- Left wall and main beam of a walk-behind lifting machine's chassis; 120 a year.
- Datum: y forward, z up from the floor, in mm.
- Rear: meets a bulkhead through (507, 100) that leans back 13 degrees. Floor at z 100; cross plate at y 1,350; nose plate ends at y 1,900.
- Front axle: tube of 80 at (1720, 220), fitted from below. Its saddle joins the wall's inner face at z 262 to 274 and brings up to 11 kN.
- Hood: ridge through (368, 700), (1385, 700), (1572, 667), (1744, 587), (1878, 466), (1953, 336). Its wings reach the wall 60 below the ridge.
- Hood screws M6 at (428, 627), (708, 627), (1298, 627), (1627, 561), (1740, 492), through 11 mm holes in the hood.
- Charger on M8 studs at (586, 470) and (665, 470).
- Outdoors, wet and gritty.

The wall has to be beam, axle mount and hood seat at once, so I make it one flat plate of 8 mm S355, cut by laser. Its outline follows the neighbours: the leaning bulkhead at the rear, and a top edge that steps down just under the hood's wings. The lower front corner is cut off, 60 by 40 mm.

The axle comes in from below, so its opening is a slot to the bottom edge, 86 mm wide for the 80 mm tube. That leaves 3 mm all round and, above the slot, still about 264 mm of plate to carry the saddle's 11 kN back into the chassis.

The five hood holes become M6 threads in the plate itself. They are drilled and tapped while the plate is still flat: the hood's 11 mm holes leave 2.5 mm all round each screw, which takes up what welding pulls out of line. The charger's studs pass through two 9 mm holes.

The part in CadQuery (millimetres):

```python
"""Left side plate, drawn flat: x here is the brief's y (forward), y is its z (up from the floor), and the thickness runs along z from the outer face inward."""

import cadquery as cq
from math import cos, radians, sin, tan

SHEET = 2
PLATE = 8
CLEAR = {3: 3.4, 4: 4.5, 5: 5.5, 6: 6.6, 8: 9, 10: 11, 12: 13.5, 16: 17.5, 20: 22}
BODY_X = 265
FLOOR_Z = 100
DECK_Z = 650
BULKHEAD_Y = 380
NOSE_Y = 1900
LEAN = 13  # of the bulkhead
HOOD_START, HOOD_X, HOOD_BEND = (368, 700), 200, 3
HOOD_FACETS = [(1017, 0), (190, 10), (190, 25), (180, 42), (150, 60)]  # length, slope
WING_SLOPE = 40
LIP = 25
HOOD_SCREWS = [(0, 60), (0, 340), (0, 930), (2, 95), (3, 60)]  # facet, distance along it
HOOD_GAP = 3
LIP_X = BODY_X + HOOD_GAP
WING_W = (LIP_X - HOOD_BEND - HOOD_X) / cos(radians(WING_SLOPE))
HOOD_DROP = HOOD_BEND + SHEET + WING_W * sin(radians(WING_SLOPE))
HOOD_HOLE_DROP = HOOD_DROP + LIP / 2 + 1
WHEEL_R = 220
AXLE_Y = 1720
AXLE_TUBE_D = 80
WALL_BOLTS = [(586, 470), (665, 470)]


def polar(r, angle, centre=(0, 0)):
    return centre[0] + r * cos(radians(angle)), centre[1] + r * sin(radians(angle))


def bulkhead_y(z):
    return BULKHEAD_Y + (DECK_Z - z) * tan(radians(LEAN))


def hood_point(facet, along, drop):
    """(y, z) of a point that lies drop under the hood's top."""
    point = HOOD_START
    for length, slope in HOOD_FACETS[:facet]:
        point = polar(length, -slope, point)
    slope = HOOD_FACETS[facet][1]
    return polar(drop, -90 - slope, polar(along, -slope, point))


def hood_mitres(facet):
    """How much a facet shortens at its rear and its front end for each millimetre of drop."""
    slopes = [-2 * LEAN, *(slope for _, slope in HOOD_FACETS), HOOD_FACETS[-1][1]]
    return [tan(radians(slopes[facet + k + 1] - slopes[facet + k]) / 2) for k in (0, 1)]


drop = HOOD_DROP + 1
ridge = [hood_point(k, length - drop * hood_mitres(k)[1], drop) for k, (length, _) in enumerate(HOOD_FACETS)]
top_z = HOOD_START[1] - drop
slot = AXLE_TUBE_D / 2 + 3
plate = (
    cq.Workplane("XY")
    .polyline([
        (bulkhead_y(FLOOR_Z), FLOOR_Z),
        (NOSE_Y - 60, FLOOR_Z),
        (NOSE_Y, FLOOR_Z + 40),
        (NOSE_Y, ridge[-1][1]),
        *ridge[::-1],
        (bulkhead_y(top_z), top_z),
    ])
    .close()
    .extrude(PLATE)
    .pushPoints([(AXLE_Y, WHEEL_R / 2)])
    .slot2D(WHEEL_R + 2 * slot, 2 * slot, 90)
    .cutBlind(PLATE)
    .pushPoints([hood_point(k, along, HOOD_HOLE_DROP) for k, along in HOOD_SCREWS])
    .circle(6 / 2)
    .cutBlind(PLATE)
    .pushPoints(WALL_BOLTS)
    .circle(CLEAR[8] / 2)
    .cutBlind(PLATE)
)

result = plate
```
